A robot's wheel shaft, 22 mm across, lies in a bored aluminium block and must be held from below against turning and pulling out. The shaft has a flat 9 mm below its axis, 28 mm long, with 1.5 mm fillets at both ends. The block's underside is 8.5 mm below the axis and has four M6 threads, 12 mm deep, at ±17.5 mm across the shaft and ±6.5 mm along it from the flat's middle. At 8 N m each screw pulls with 5 to 9 kN. The motor twists the shaft with up to 24 N m. Nothing may hang more than 40 mm below the axis. It works in spray and grit. Yearly need: 120.

A plain bar laid in the flat does both jobs: its face stops the shaft turning, and its ends stop it sliding out. It is 24.5 mm long in a flat of 28 mm, so it clears the fillets. It rests on the shaft and stays 0.5 mm off the block, so all the screw force goes into the grip.

The flat is 12.6 mm wide. Even at 5 kN a screw, 20 kN x 6.3 mm = 126 N m resists the motor's 24 N m.

Bending sets the thickness. With 18 kN a side and the shaft bearing at the flat's edges, 18,000 x (17.5 - 6.3) / 1,633 mm³ = 123 MPa at 20 mm thick, under half the yield of 6061-T6. With the screw heads it reaches 35 mm below the axis.

So it is a 24.5 mm length of 50 x 20 mm flat bar, sawn, drilled with four 6.6 mm holes and anodised against the spray. No milling is needed.

The model, in FreeCAD:

```python
"""Clamp cap. Lies in the shaft's flat, which it holds against turning and pulling out, and stays half a millimetre clear of the block.

Drawn upside down: z = 0 is the face that lies on the flat, and z points down. x runs across the shaft from its axis, and y along it from the tyre's outer face, so the flat's middle is at y = -113.

Its screws are drawn up crosswise to 8 N m, which gives 5 to 9 kN each, and bends it with 125 MPa at most."""

import FreeCAD as App
import Part
from FreeCAD import Vector

CLEAR = {3: 3.4, 4: 4.5, 5: 5.5, 6: 6.6}  # ISO 273 medium
FLAT_SPAN = (-127, -99)
CAP_SIZE = (50, 24.5)
CAP_T = 20
CLAMP_SCREW_AT = [(x, sum(FLAT_SPAN) / 2 + z) for x in (-17.5, 17.5) for z in (-6.5, 6.5)]


cap = Part.makeBox(*CAP_SIZE, CAP_T, Vector(-CAP_SIZE[0] / 2, sum(FLAT_SPAN) / 2 - CAP_SIZE[1] / 2, 0))
holes = [Part.makeCylinder(CLEAR[6] / 2, CAP_T, Vector(x, y, 0)) for x, y in CLAMP_SCREW_AT]
cap = cap.cut(holes)

result = cap
Part.show(result)
```
